The thrust bearings of an electric cylinder sit in an aluminium body against a rear shoulder. Design the piece that holds their outer rings there when the rod pulls, with up to 5,250 N.

All distances run forward from the bearings' front face. The outer ring spans 48.4 to 55 mm in diameter; the inner ring, up to 41.6 mm, turns and must not be touched. The body has an M57 x 1 thread from 1.5 to 10.5 mm, and a relief 57.3 mm wide from 1.5 mm back to 1 mm behind the bearings' front face. A lock nut 42 mm across turns through the middle. The front cap's spigot ends at 11 mm and must not press on this part. Bearing pairs may be up to 0.5 mm narrow and still have to be held. It is set once, at 60 N m, from the front. Dry, inside the seals. Make 500 a year.

A pull of 5,250 N has to reach the body on a full circle, so the part is a ring threaded M57 x 1 outside, turned from C45 and blackened.

It is 10 mm long, which leaves 1 mm to the front cap and engages about 8 turns. At 60 N m it presses with about 60 / (0.2 × 0.057) = 5.3 kN, roughly the peak pull. Over a cylinder of the engaged length, both together put about 7 MPa of shear on the aluminium thread. Medium thread lock keeps the nut from working loose as the pull comes and goes.

The 46 mm bore clears the turning lock nut by 2 mm all round. The face covers the outer ring's width and stays 2 mm clear of the inner ring. A narrow bearing pair only lets the nut travel further in.

Four holes, 3 mm wide and 3.5 deep, take a pin spanner from the front, as the body leaves no room for a tool outside. Half-millimetre chamfers start the fine thread.

The model, in build123d:

```python
"""Small ring nut. Clamps the thrust pair's outer rings against the body's shoulder; tightened to 60 N m.
z runs rearward from the nut's front face, where the pin holes are; the bearings' front face is at z = 10."""

import math
from types import SimpleNamespace
from build123d import *

FRAME_SIZES = dict(  # small frame, large frame
    name=("Small", "Large"),
    stands_at=((-3, 0), (183, -15)),
    yaw=(0, 0.5),
    stroke=(100, 150),
    drawn_out=(0, 65),
    lead=(2.5, 3),
    rated_n=(3500, 7000),
    peak_n=(5250, 10500),
    rated_nm=(1.75, 4.78),
    motor_kw=(0.55, 1.5),
    # housing
    side=(65, 85),
    corner_r=(7, 9),
    cap_l=(14, 15),
    body_l=(160, 225),
    housing_l=(38, 45),
    boss_d=(32, 44),
    boss_l=(14, 18),
    flat_w=(38, 50),  # of the body, between the tie rods' channels
    flute_r=(0.8, 1),
    flute_first=(8.5, 11),
    flute_pitch=(2.6, 3.4),
    web_d=(51, 70),  # the extruded hole, left as the bearings' shoulder
    pocket_d=(56, 64),  # room for the encoder
    service_r=(22, 28),  # the wire way
    earth_r=(23, 27),  # the earth screw
    dowel_at=((14, -29), (20, -39)),
    # extended tie rods: sunk DIN 546 nuts hold the cylinder together, DIN 6923 nuts hold it to the machine
    tie_pitch=(50, 66),
    tie_d=(5, 6),
    tie_thread=(0.8, 1),
    tie_hole=(5.5, 6.6),
    tie_proud=(12, 16),  # room for the machine's flange, up to 6 or 9 thick under the nuts
    tie_nut_af=(8, 10),
    tie_nut_flange=(11.8, 14.2),
    cap_nut=((9, 4.2), (11, 5)),  # diameter, height; tightened to 4 and 7 N m
    cap_nut_slot=((2, 1.5), (2.5, 2)),
    cap_nut_well=((9.5, 4.5), (11.5, 5.5)),
    # push rod
    rod_d=(18, 25),
    rod_proud=(4, 4),  # of the boss, when fully in
    flats_af=(15, 22),
    flats_l=(8, 12),
    end_d=(12, 16),  # ISO 4395 rod ends M12 x 1.25 and M16 x 1.5
    end_pitch=(1.25, 1.5),
    end_l=(30, 35),
    stub_d=(10, 14),
    stub_thread=(8, 12),
    stub_pitch=(1, 1.25),
    stop_ring_t=(3, 4),
    rod_nut_l=(4, 5),
    rod_nut_neck=(5, 8),
    bush=((20, 15), (28, 20)),  # outside, length
    wiper_d=(26, 35),
    # roller screw, by pitch diameters
    screw_d=(15, 21),
    roller_d=(5, 7),
    screw_l=(30, 38),
    nut_od=(30, 41),
    # End stops. A rotor that coasts in at full speed (13 and 54 J) presses its buffer 2 and 4 further, with 4 and 8 kN.
    # The rod slides on a coated washer, so that 1 to 2 and 4 to 7 N m free it again, under the motors' peak.
    buffer=((22, 8), (30, 14)),  # bore and free length, 55 Shore D
    # rotor and bearings
    thrust_type=(7907, 7009),
    thrust=((35, 55, 10), (45, 75, 16)),
    rear_type=(6003, 6004),
    rear=((17, 35, 10), (20, 42, 12)),
    rear_shoulder=(21, 25),
    wave_t=(0.5, 0.6),  # strip of the rear bearing's wave washer
    cap_recess_d=(46, 62),  # and the ring nut's bore
    lock_nut_d=(42, 54),
    pin_hole_d=(3, 4),  # for pin spanners
    collar_d=(39.5, 53),
    magnet_seat=(36, 47),
    plug_thread=(32, 43),
    # motor
    stator_od=(58, 76),
    stator_id=(42, 55),
    stator_shrink=(0.1, 0.12),  # set with the body at 150 C; still tight at the loose limits with the motor at its cut-out
    stack_z=(69, 114),
    stack_l=(50, 86),
    winding_od=(52, 68),
    winding_l=(9, 12),
    tooth_w=(4.5, 6),
    # blocks on top: power, then feedback
    block_z=((138, 201), (205, 263)),
    block_screw=(2.5, 3),
    block_screws=(((-11.2, 0), (11.2, 0)), ((-14.7, -14.7), (14.7, -14.7), (14.7, 14.7), (-14.7, 14.7))),
    block_thread_l=(3.9, 5),  # blind, so that no water follows a screw in
    wire_hole_back=(0, 10),
    # labels: width, length, front edge
    rating_label=((35, 68, 17), (44, 70, 17)),
    serial_label=((18, 38, 87), (15, 44, 110)),
)
EDGE = 0.5  # chamfers and lead-ins
SLIP = 0.04  # play of pilots and bonded seats
RUN = 0.03  # play of the chromed rod in its ISO 3547 bush
CHROME = 0.01  # on the running face, which is ground under size by it
HOUSING_WEB = 3
GROOVE_W = 2
GROOVE_LAND = 1.5
WIPER_L, WIPER_LAND = 5, 1
OVERTRAVEL = 2
BUFFER_SQUEEZE = 0.5
WASHER_T = 1.5
LIP_T, LOCK_THREAD_L, RING_NUT_L, RUNNING_GAP = 3, 12, 10, 1
TAKE_UP = 1  # free travel of lock nut, ring nut and roller nut, so that the narrowest ISO 492 thrust pair is clamped too
FINE_PITCH = 1
PLUG_FLOOR = 5
PLUG_SHOULDER_L = 3
PIN_HOLE_DEPTH = 3.5
MAGNET_OVER = 2
WAVE_H = 2
EARTH_ANGLE = 35


def frame(column):
    """One frame's sizes, with the stations along its axis that follow from them."""
    f = SimpleNamespace(**{key: pair[column] for key, pair in FRAME_SIZES.items()})
    f.housing_z = f.cap_l + f.body_l
    f.cover_z = f.housing_z + f.housing_l
    f.bush_z = -f.boss_l + WIPER_L + WIPER_LAND
    f.recess_z = f.bush_z + f.bush[1]
    f.lock_nut_z = f.recess_z + RUNNING_GAP
    f.nut_id = f.screw_d + 2 * f.roller_d
    f.well_d, f.well_l = f.nut_id + 2, f.buffer[1] - BUFFER_SQUEEZE + WASHER_T  # for a buffer and its washer
    f.nut_z = f.lock_nut_z + LIP_T + f.well_l
    f.bearing_z = f.nut_z + LOCK_THREAD_L
    f.collar_z = f.bearing_z + 2 * f.thrust[2]
    f.ring_thread, f.pilot_d = f.thrust[1] + 2, f.thrust[1] + 3
    f.spigot_l = f.bearing_z - RING_NUT_L - RUNNING_GAP - f.cap_l
    f.front_groove_z = f.cap_l + f.spigot_l - GROOVE_LAND - GROOVE_W
    f.pack_l = f.stop_ring_t + f.screw_l + f.rod_nut_l
    f.stub_l = f.pack_l + f.rod_nut_neck
    f.neck_d = f.stub_thread + 4
    f.nut_l = f.stroke + f.pack_l + 2 * OVERTRAVEL
    f.tube_z = f.nut_z + TAKE_UP
    f.plug_z = f.nut_z + f.nut_l
    f.plug_l = f.well_l + PLUG_FLOOR
    f.rear_z = f.plug_z + f.plug_l + PLUG_SHOULDER_L
    f.web_z = f.rear_z + f.rear[2] + WAVE_H
    f.pocket_z = f.web_z + HOUSING_WEB
    f.floor_z = f.rear_z - 1.5
    f.magnet_z = f.stack_z - MAGNET_OVER
    f.magnet_l = f.stack_l + 2 * MAGNET_OVER
    f.shoulder_z = f.nut_z + OVERTRAVEL + f.stroke - f.drawn_out
    f.rod_l = f.shoulder_z + f.drawn_out + f.boss_l + f.rod_proud
    f.rod_ground = f.rod_d - RUN - 2 * CHROME
    f.stub_flat = f.stub_thread / 2 + 0.2
    f.ring_d = f.nut_id - 1
    f.stator_bore, f.stator_seat = f.stator_od + SLIP, f.stator_od - f.stator_shrink
    f.plug_pin_r = (f.rear_shoulder + f.pin_hole_d + 1) / 2
    f.ring_pin_r = (f.cap_recess_d + f.ring_thread - FINE_PITCH) / 4
    f.rod_nut_pin_r = (f.stub_thread + f.ring_d) / 4
    f.earth_at = (f.earth_r * math.cos(math.radians(EARTH_ANGLE)), f.earth_r * math.sin(math.radians(EARTH_ANGLE)))
    f.ties = [(x * f.tie_pitch / 2, y * f.tie_pitch / 2) for x, y in ((-1, -1), (1, -1), (1, 1), (-1, 1))]
    return f


SMALL = frame(0)
UP = (Align.CENTER, Align.CENTER, Align.MIN)


def chamfered(corners):
    """(diameter, z) points of a closed outline; a corner with a third number is broken by that much."""
    points = []
    for k, (d, z, *edge) in enumerate(corners):
        if not edge:
            points.append((d, z))
            continue
        for to in (corners[k - 1], corners[(k + 1) % len(corners)]):
            share = edge[0] / math.hypot((to[0] - d) / 2, to[1] - z)
            points.append((d + (to[0] - d) * share, z + (to[1] - z) * share))
    return points


def half_section(*corners):
    """The sketch of a turned shape, to be revolved about z."""
    with BuildSketch(Plane.XZ) as section:
        Polygon(*[(d / 2, z) for d, z in chamfered(corners)], align=None)
    return section.sketch


def ring_section(bore, outside, z, length, edge=0):
    """The sketch of a plain ring or groove."""
    corners = [(bore, z), (outside, z), (outside, z + length), (bore, z + length)]
    return half_section(*[(*corner, edge) if edge else corner for corner in corners])


S = SMALL
f = S

with BuildPart() as nut:
    revolve(ring_section(f.cap_recess_d, f.ring_thread, 0, RING_NUT_L, EDGE), Axis.Z)
    with PolarLocations(f.ring_pin_r, 4):
        Cylinder(f.pin_hole_d / 2, PIN_HOLE_DEPTH, align=UP, mode=Mode.SUBTRACT)

result = nut.part
```
